Four of these stand on the upper deck of a rope-hung robot and hold the nylon hub from which its frame is braced. A post for the solar panel goes on top of each.

- Measured from the deck's top face: the hub's underside is at 170 mm and its top at 192 mm.
- The deck is 10 mm thick and has an M8 thread right through.
- The hub has a 10.3 mm through hole.
- The post is 12 mm across, with an M6 stud that reaches 12.5 mm down.
- The frame's braces lift the hub: up to 390 N of pull per piece. Side loads go into the braces.
- The nylon must not be crushed when the post is tightened.
- It is fitted between motors and wiring, where a spanner has little room.
- Forty a year, inside a ventilated body.

Only pull and push reach this part, so it can be slim. I turn it from 14 mm drawn 6061 bar.

- An M8 stud, 9.5 mm long, uses the deck's thread without coming out below.
- The 14 mm shoulder at 170 mm carries the hub. Above it a 10 mm spigot runs exactly 22 mm, flush with the hub's top, so the post bears on metal and the nylon is held but not crushed.
- The top has a blind M6 thread, 14 mm deep, for the stud.
- Between 38 and 160 mm the bar is waisted to 10 mm with 8 mm tapers, which saves about 23 g. The M8 thread's relief, 6.1 mm across, is the weakest section: 390 N on 29.5 mm² is 13 MPa.
- A 4 mm cross hole, 30 mm up in the full diameter, takes a tommy bar for tightening.

The model, in OpenSCAD:

```openscad
// Pillar.

$fn = 96;
eps = 0.01;

UP_Z = 96;
UP_T = 10;
UP_TOP = UP_Z + UP_T;
PILLAR_D = 14;
PILLAR_SPIGOT = 10;
PILLAR_WAIST = [38, 160];  // the struts steady the crown, so the pillars only pull and push
WAIST_RUN = 8;
CROWN_Z = 276;
CROWN_TOP = 298;
PITCH = [[2.5, 0.45], [3, 0.5], [4, 0.7], [5, 0.8], [6, 1], [8, 1.25]];

PILLAR_L = CROWN_Z - UP_TOP;
CROWN_H = CROWN_TOP - CROWN_Z;
PILLAR_STUD = UP_T - 0.5;
POST_STUD = 25;

function pitch(m) = lookup(m, PITCH);

function relief(m) = max(2 * pitch(m), 2);

// The outline of a threaded end from its shoulder to its tip: relief, thread and lead-in.
function stud(m, root, tip) =
    let (
        s = sign(tip - root),
        core = m / 2 - 0.75 * pitch(m),
        start = root + s * relief(m)
    )
    [
        [core, root],
        [core, start],
        [m / 2, start],
        [m / 2, tip - s * 0.7 * pitch(m)],
        [m / 2 - 0.7 * pitch(m), tip],
        [0, tip]
    ];

// A blind tapped hole, down from the origin.
module tapped_hole(d, depth) {
    translate([0, 0, -depth])
        cylinder(d = d, h = depth + eps);
    translate([0, 0, -depth - 3 * pitch(d)])
        cylinder(d = d - pitch(d), h = depth + 3 * pitch(d) + eps);
}

module pillar() {
    r = PILLAR_D / 2;
    s = PILLAR_SPIGOT / 2;
    top = PILLAR_L + CROWN_H;
    low = PILLAR_WAIST[0];
    high = PILLAR_WAIST[1];

    difference() {
        rotate_extrude()
            polygon(concat(
                [
                    [0, top],
                    [s - 0.5, top],
                    [s, top - 0.5],
                    [s, PILLAR_L],
                    [r, PILLAR_L],
                    [r, high],
                    [s, high - WAIST_RUN],
                    [s, low + WAIST_RUN],
                    [r, low],
                    [r, 0]
                ],
                stud(8, 0, -PILLAR_STUD)
            ));

        translate([0, 0, top])
            tapped_hole(6, POST_STUD / 2 + 1.5);

        // for a tommy bar
        translate([0, 0, 30])
            rotate([0, 90, 0])
                cylinder(d = 4, h = PILLAR_D + 2 * eps, center = true);
    }
}

pillar();
```
